Over the twin rear tyres on each side of an inspection truck, spray and stones must be kept off the hoses and the deck. The tyres are 740 mm across, stand between 471 and 929 mm from the truck's centreline and can rise 80 mm; a 3 mm steel skirt, 1,080 mm long and hung from the deck's edge, has its inner face at 924 mm and an arch open to 805 mm above the road, the frame's outer face is at 375 mm, hoses run past the wheels at 415 to 440 mm, 707 to 760 mm above the road, and the deck's underside is 1,010 mm up. Behind the wheel a rubber flap hangs from three M6 screws, 170 mm apart and 530 mm above the road; 20 guards are needed a year.

A guard formed from one sheet, with flats between a few wide bends, follows the wheel closely enough. I use 3 mm mild steel, laser-cut, with three bends of 30 mm inside radius: a flat top, a slope on each side and a short upright at the rear.

The top's underside is 837 mm above the road, 97 mm over the tyre, so 17 mm remain when the wheel rises fully. The sheet is 470 mm wide. It runs from the skirt, to which its edge is welded, to 17 mm past the inner tyre.

That edge alone does not hold it well enough. Sheet and flap weigh 16 kg and, with no other hold, pull on the skirt with 36 N m, so the inner edge sags about 5 mm at rest and 15 mm or more in a jolt of 3 g, which leaves almost nothing of the 17 mm over the tyre. So two stays of 40 x 5 mm flat steel, 120 mm long and 560 mm apart, carry the inner edge; they are welded onto the flat top, reach across the 79 mm from its inner edge to the frame, and are welded there to the subframe's rail, not to the truck's own chassis. In the same jolt a stay carries at most 150 N and bends 0.3 mm. The stays make the guard left- or right-handed, ten a year of each; the bent sheet is the same for both.

The sheet does not shield the hoses as they now run: it ends 454 mm from the centreline, and they lie 14 to 39 mm further in, beside the tyre. I ask their designer to lay them over the guard instead, in the 170 mm between it and the deck and at least 510 mm from the centreline, past the stays' ends at 495 mm, so that the sheet lies between them and the tyres.

The rear end comes down to 500 mm to carry the flap. Three millimetres hold too little M6 thread, so the three holes are 9 mm, for rivet nuts.

The model, in build123d, of the left guard:

```python
"""Left mud guard; x runs to the rear from the axle, z up from the road, and y from the middle of the sheet's width, 689 mm from the truck's centreline, toward that line.
The right one is its mirror image."""

import math
from functools import cache
from build123d import *

DECK_T = 3
GUARD_W, FLAP_SCREWS = 470, (-170, 0, 170)
STAY_X, STAY_Y, STAY_W, STAY_T = (-280, 280), (194, 314), 40, 5  # from the flat top to the subframe's rail
RIVET_HOLE = {3: 5, 4: 6, 5: 7, 6: 9, 8: 11}


def outline(*corners, on=Plane.XY):
    """A face through corners (x, y) or (x, y, radius)."""
    with BuildSketch(on) as sketch:
        Polygon(*[c[:2] for c in corners], align=None)
        for x, y, radius in (c for c in corners if len(c) > 2):
            fillet(sketch.vertices().sort_by_distance((x, y, 0))[0], radius)
    return sketch.sketch


def disc(diameter, at=((0, 0),), on=Plane.XY, bore=0):
    with BuildSketch(on) as sketch:
        with Locations(*at):
            Circle(diameter / 2)
            if bore:
                Circle(bore / 2, mode=Mode.SUBTRACT)
    return sketch.sketch


def inset(corners, distance, closed=True):
    """The corners moved to the left of their path."""
    points, count, moved = [Vector(*c[:2]) for c in corners], len(corners), []
    left = [Vector(0, 0, 1).cross(b - a).normalized() for a, b in zip(points, points[1:] + points[:1])]
    for k, point in enumerate(points):
        p, q = left[k - 1 if closed or k else 0], left[k if closed or k < count - 1 else k - 1]
        spot = point + (p + q) * distance / (1 + p.dot(q))
        moved.append((spot.X, spot.Y, *(r - math.copysign(1, p.cross(q).Z) * distance for r in corners[k][2:])))
    return moved


def strip(thickness, radius, *points, on=Plane.XY):
    """The section of a bent sheet: one skin runs through the points, the metal lies to its left."""
    turns = [(b[0] - a[0]) * (c[1] - b[1]) > (b[1] - a[1]) * (c[0] - b[0]) for a, b, c in zip(points, points[1:], points[2:])]
    skin = [points[0], *((*p, radius + thickness * left) for p, left in zip(points[1:], turns)), points[-1]]
    return outline(*skin, *inset(skin, thickness, closed=False)[::-1], on=on)


def cut(sketch, depth=None):
    """Through everything, or so deep under the sketch."""
    extrude(sketch, -depth if depth else 6000, both=not depth, mode=Mode.SUBTRACT)


def holes(diameter, at=((0, 0),), on=Plane.XY, depth=None):
    cut(disc(diameter, at, on), depth)


def wall(y):
    """Upright, with its sketch in x and z; it looks toward -y."""
    return Plane.XZ.offset(-y)


def end(x):
    """Upright, with its sketch in y and z; it looks toward +x."""
    return Plane.YZ.offset(x)


@cache
def make_mud_guard():
    with BuildPart() as part:
        extrude(strip(DECK_T, 30, (470, 500), (470, 600), (340, 840), (-340, 840), (-470, 600), on=wall(0)), GUARD_W / 2, both=True)
        for x in STAY_X:  # flat steel, welded on
            a, b = x - STAY_W / 2, x + STAY_W / 2
            extrude(outline((a, STAY_Y[0]), (b, STAY_Y[0]), (b, STAY_Y[1]), (a, STAY_Y[1]), on=Plane.XY.offset(840)), STAY_T)
        holes(RIVET_HOLE[6], [(y, 530) for y in FLAP_SCREWS], end(480), 20)
    return part.part


result = make_mud_guard()
```
